An optical encoder at the back of a servo motor needs a support for its circuit board, which holds the light sensor's mask 0.2 mm above a turning glass disc. The board must stay level and centred through vibration and heat.

Datum is the rear bracket's machined face, z back. There, a rim 56 in the bore and 2 high centres the piece, and three M2.5 threads lie at radius 24.5, at 25, 145 and 265 degrees. The board, 55 across, goes at z 8.7; its 2.7 mm holes are at radius 24.5, at 0, 120 and 240 degrees.

Inside stands a plastic cup, 41.4 across, with a flange 43.6 across and 1.2 thick that lies on the bracket's face and is to be held by this piece. At 180 degrees a tongue of the cup, 7.7 wide and 1.8 high from that face, reaches out to radius 24.2. A flexible strip, 5 wide, leaves the cup at 180 degrees and rises at radius 26.6. Yearly number: 60,000.

The sensor's gap depends on three post heights, so I want metal that is cast near to shape and then cut: A380, die cast, with the foot faced and the posts milled to 8.7 from it. A moulded resin piece would creep under the screws.

The base is a ring 4 thick. Its foot is milled to 55.96 over 2.2 mm, which leaves 0.04 of play in the rim. Three posts, about 5.5 across, rise from it with M2.5 threads 5.3 deep; the mounting screws go through 2.9 holes in the ring, 25 degrees beside the posts, where their heads are clear.

A recess 43.9 across and 1.4 deep takes the cup's flange and leaves 0.2 for glue. The ring is open by 8 mm at 180 degrees. Without that gap the strip, at radius 26.6, would run into it. The cup's tongue, 7.7 wide, lies in the same gap and sets its width.

CAD program (FreeCAD, mm):

```python
"""Encoder carrier. z runs back from the motor's mounting face; the rear bracket's face, the brief's datum, is at z = 94.5 (REAR_FACE)."""

import math
import FreeCAD as App
import Part
from FreeCAD import Vector

BODY = 80
HALF = BODY / 2
SPIGOT_PLAY = 0.04  # of the foot in the bracket's rim, on the diameter
STOCK = 0.5  # on cast faces that are machined
CORE_DRAFT = 2.2
PITCH = {2: 0.4, 2.5: 0.45, 3: 0.5, 4: 0.7, 6: 1}  # ISO metric coarse
CLEARANCE = {2: 2.4, 2.5: 2.9, 3: 3.4, 4: 4.5}  # ISO 273 medium
REAR_FACE = 94.5
REGISTER_BORE = 56
DISC_T = 1
DISC_Z = 100.5
SENSOR, MASK_T, MASK_GAP = (5, 5, 0.9), 0.6, 0.2  # diffraction leaves 97% of the signal, and 94% at a gap of 0.3
ENCODER_BOARD_Z = DISC_Z + DISC_T + MASK_GAP + MASK_T + SENSOR[2]
CARRIER_T, CARRIER_GAP, CUP_PLAY, CARRIER_PILOT_L = 4, 8, 0.3, 2.2
POST_R, POST_D, POST_THREAD, CARRIER_TURN = 24.5, 5.5, 5.3, 25
ENCODER_SCREW_D = 2.5
CUP_D = 41.4
CUP_FLANGE_D = 43.6
CUP_FLANGE_T = 1.2

X, Y, Z = Vector(1, 0, 0), Vector(0, 1, 0), Vector(0, 0, 1)


def slope(degrees):
    return math.tan(math.radians(degrees))


def around(points, count, first=0):
    """The points, repeated count times round the axis."""
    return [App.Rotation(Z, first + k * 360 / count).multVec(p) for k in range(count) for p in points]


def profile(points, across=X):
    """A closed outline through points, upright along across."""
    corners = [across * a + Z * b for a, b in points]
    return Part.Face(Part.makePolygon(corners + corners[:1]))


def drill_depth(d, thread):
    return thread + 1.7 * PITCH[d]


def hole_mouth(r, sink):
    """A countersink."""
    return [(0, 0), (r + sink, 0), (r, -sink)]


def tapped_hole(d, thread):
    """A blind tapped hole, from z = 0 downward."""
    r, core, deep = d / 2, (d - PITCH[d]) / 2, drill_depth(d, thread)
    outline = profile([*hole_mouth(r, 0.15), (r, -thread), (core, -thread), (core, -deep), (0, -deep - core * slope(20))])
    return outline.revolve(Vector(0, 0, 0), Z, 360)


POSTS = around([Vector(POST_R, 0, 0)], 3)
CARRIER_SCREWS = around([Vector(POST_R, 0, 0)], 3, CARRIER_TURN)


def washer(outside, bore, thick):
    return Part.makeCylinder(outside / 2, thick).cut(Part.makeCylinder(bore / 2, thick))


CARRIER_TOP, CARRIER_STEP = REAR_FACE + CARRIER_T, REAR_FACE + CUP_FLANGE_T + 0.2
CARRIER_PILOT_R = (REGISTER_BORE - SPIGOT_PLAY) / 2


def carrier_casting():
    outside, bore, lean = CARRIER_PILOT_R + STOCK, (CUP_D + CUP_PLAY) / 2, CARRIER_T * slope(CORE_DRAFT)
    recess, foot, step = (CUP_FLANGE_D + CUP_PLAY) / 2, REAR_FACE - STOCK, CARRIER_STEP
    outline = profile([(recess + 0.1, foot), (outside, foot), (outside - lean, CARRIER_TOP), (bore + lean, CARRIER_TOP), (bore, step), (recess, step)])
    ring = outline.revolve(Vector(0, 0, 0), Z, 360)
    ring = ring.makeFillet(0.3, [e for e in ring.Edges if e.CenterOfMass.z > CARRIER_TOP - 0.01])
    posts = [Part.makeCone(POST_D / 2 + 0.1, POST_D / 2 - 0.1, ENCODER_BOARD_Z + STOCK - CARRIER_TOP, p + Z * CARRIER_TOP) for p in POSTS]
    # The ring is open where the flexible strip rises
    gap = profile([(-CARRIER_GAP / 2, foot), (CARRIER_GAP / 2, foot), (CARRIER_GAP / 2 + 2 * lean, CARRIER_TOP), (-CARRIER_GAP / 2 - 2 * lean, CARRIER_TOP)], Y)
    return ring.multiFuse(posts).cut(gap.extrude(X * -HALF))


carrier = carrier_casting()
carrier = carrier.common(Part.makeCylinder(HALF, ENCODER_BOARD_Z - REAR_FACE, Z * REAR_FACE))
carrier = carrier.cut(washer(BODY, 2 * CARRIER_PILOT_R, CARRIER_PILOT_L).translated(Z * REAR_FACE))
for p in POSTS:
    carrier = carrier.cut(tapped_hole(ENCODER_SCREW_D, POST_THREAD).translated(p + Z * ENCODER_BOARD_Z))
for p in CARRIER_SCREWS:
    carrier = carrier.cut(Part.makeCylinder(CLEARANCE[ENCODER_SCREW_D] / 2, CARRIER_T + 2, p + Z * (REAR_FACE - 1)))

result = carrier.removeSplitter()
Part.show(result)
```
